Four uprights carry a computer shelf over a machine deck, so forty a year. Heights are from the deck's top. The deck is 24.5 thick, with a 9 mm hole under each post for an M8 x 45 screw. The shelf's underside is at 486; it is 12 thick and drilled for M8. Shelf and computer weigh 15 kg together. A clear pane is fixed to the front pair with M5 screws between 100 and 465. On one rear post, a 38 mm square keyboard arm with an M8 thread in its end butts against the rear face, its axis at 240. A separate post props the arm from below, 40 behind that face, so leaning on the keyboard can pull the rear post upward with about 460 N. I'd rather not stock two versions.

Weight is no problem here: 15 kg over four posts is 37 N each. What matters is fixing things to them. A 38 mm T-slot profile in 6063 matches the arm's width, and its slots take nuts for the pane's screws without drilling.

Each post is sawn to 486 and tapped M8 at both ends, 24 deep, for the deck and shelf screws. The 460 N pull puts about 13 MPa on an M8 screw's 36.6 mm², and 20.5 of thread is engaged.

A 9 mm hole goes through at 240, from front to rear, for the screw that draws the arm against the post. Only one post uses it. All four are drilled, so any post fits any corner, but only one way up: the hole is 246 from the top, and upside down it would sit 6 too high for the arm. Mark the foot of each post when it is drilled.

The model, in CadQuery:

```python
"""Stand post."""

import cadquery as cq

CLEARANCE = {3: 3.4, 4: 4.5, 5: 5.5, 6: 6.6, 8: 9, 10: 11}
TAP_DRILL = {3: 2.5, 4: 3.3, 5: 4.2, 6: 5, 8: 6.8, 10: 8.5, 12: 10.2, 16: 14}

PROFILE, SLOT, SLOT_LIP, SLOT_ROOM, PROFILE_CORE, PROFILE_R = 38, 8.2, 3, 19, 15, 3
HALF = PROFILE / 2
COMPUTER_SHELF_Z = 486
KEYBOARD_ARM_Z = 240
d = 8

half_slot = [(SLOT / 2, HALF), (SLOT / 2, HALF - SLOT_LIP), (SLOT_ROOM / 2, HALF - SLOT_LIP),
             (SLOT_ROOM / 2, HALF - SLOT_LIP - 3.5), (4.5, PROFILE_CORE / 2)]
slot = (
    cq.Workplane("XY")
    .polyline(half_slot + [(-u, v) for u, v in half_slot[::-1]])
    .close()
    .extrude(COMPUTER_SHELF_Z)
)

# A length of T-slot profile along z, tapped at both ends
post = (
    cq.Workplane("XY")
    .rect(PROFILE, PROFILE)
    .extrude(COMPUTER_SHELF_Z)
    .edges("|Z")
    .fillet(PROFILE_R)
)
for angle in (0, 90, 180, 270):
    post = post.cut(slot.rotate((0, 0, 0), (0, 0, 1), angle))

post = (
    post.faces(">Z").workplane(origin=(0, 0, 0)).hole(TAP_DRILL[d])
    .faces(">Z").workplane(origin=(0, 0, 0)).hole(d, 3 * d)
    .faces("<Z").workplane(origin=(0, 0, 0)).hole(d, 3 * d)
)

cross_hole = (
    cq.Workplane("XZ", origin=(0, HALF, KEYBOARD_ARM_Z))
    .circle(CLEARANCE[8] / 2)
    .extrude(PROFILE)
)

result = post.cut(cross_hole)
```
